Sheets of this shape are stacked into the core of a 12-coil motor whose 14 magnets turn round the outside, with their inner faces at 11.65 mm radius. The core slides on a 10.96 mm tube that has a flat 5.2 mm from its axis. Each magnet spans 4.3 mm and puts about 0.8 T into the gap, at 443 Hz at working speed. Resin films of 0.1 mm cover core and magnets, and at least 0.2 mm must stay free between them for cooling water. Each coil has 12 turns of wire, 0.49 mm over the enamel, laid in from outside past 0.1 mm of slot insulation. The need is 69,000 sheets a year.

At 443 Hz, eddy currents call for thin silicon steel, so the sheet is 0.35 mm M270-35A. With 69,000 a year, a progressive die pays: it pierces bore and slots, then blanks and stacks. Varnish on the strip bonds the stack.

The 22.4 mm diameter leaves a 0.45 mm magnetic gap, of which 0.25 mm stays open to water. Teeth 1.9 mm wide carry 4.3 × 0.8 / 1.9 = 1.8 T, about as much as this steel takes. Each tooth's flux splits two ways at its root, so the ring inside the slots needs half that width; it has 0.96 mm at its thinnest.

Slot mouths of 1.5 mm leave 1.3 mm after insulation for the 0.49 mm wire. Slot corners have 0.2 mm radii. The 11 mm bore slides on the tube, and its flat at 5.25 mm lines up the sheets and stops them turning.

CAD program (CadQuery, mm):

```python
"""Stator lamination."""

from math import asin, cos, pi, sin, sqrt
import cadquery as cq

TUBE_FLAT_R = 5.2
TEETH = 12
LAMINATION_T = 0.35
STATOR_D, STATOR_BORE, STATOR_FLAT_R = 22.4, 11, TUBE_FLAT_R + 0.05
TOOTH_W, SLOT_ROOT_R, SLOT_TOP_R, SLOT_MOUTH, SLOT_CORNER = 1.9, 6.5, 10.5, 1.5, 0.2


def stator_bore(body, d, flat_r):
    half_flat = sqrt((d / 2) ** 2 - flat_r ** 2)
    return (
        body.moveTo(flat_r, -half_flat)
        .lineTo(flat_r, half_flat)
        .threePointArc((-d / 2, 0), (flat_r, -half_flat))
        .close()
        .cutThruAll()
    )


def slot_corners():
    """One slot of the stator, about +x, open to the outside."""
    side = []
    for radius in (SLOT_ROOT_R, SLOT_TOP_R):
        angle = pi / TEETH - asin(TOOTH_W / 2 / radius)
        side.append((radius * cos(angle), radius * sin(angle)))
    mouth = SLOT_MOUTH / 2
    side += [(SLOT_TOP_R, mouth), (STATOR_D / 2 + 0.4, mouth)]
    return [(x, -y) for x, y in side] + side[::-1]


def stator_outline():
    corners = slot_corners()
    profile = cq.Sketch().polygon(corners + corners[:1]).vertices().fillet(SLOT_CORNER)
    slot = cq.Workplane("XY").placeSketch(profile).extrude(LAMINATION_T).val()
    return (
        cq.Workplane("XY")
        .circle(STATOR_D / 2)
        .extrude(LAMINATION_T)
        .polarArray(0, 0, 360, TEETH)
        .eachpoint(lambda loc: slot.moved(loc), combine="cut")
    )


lamination = stator_bore(stator_outline(), STATOR_BORE, STATOR_FLAT_R)

result = lamination
```
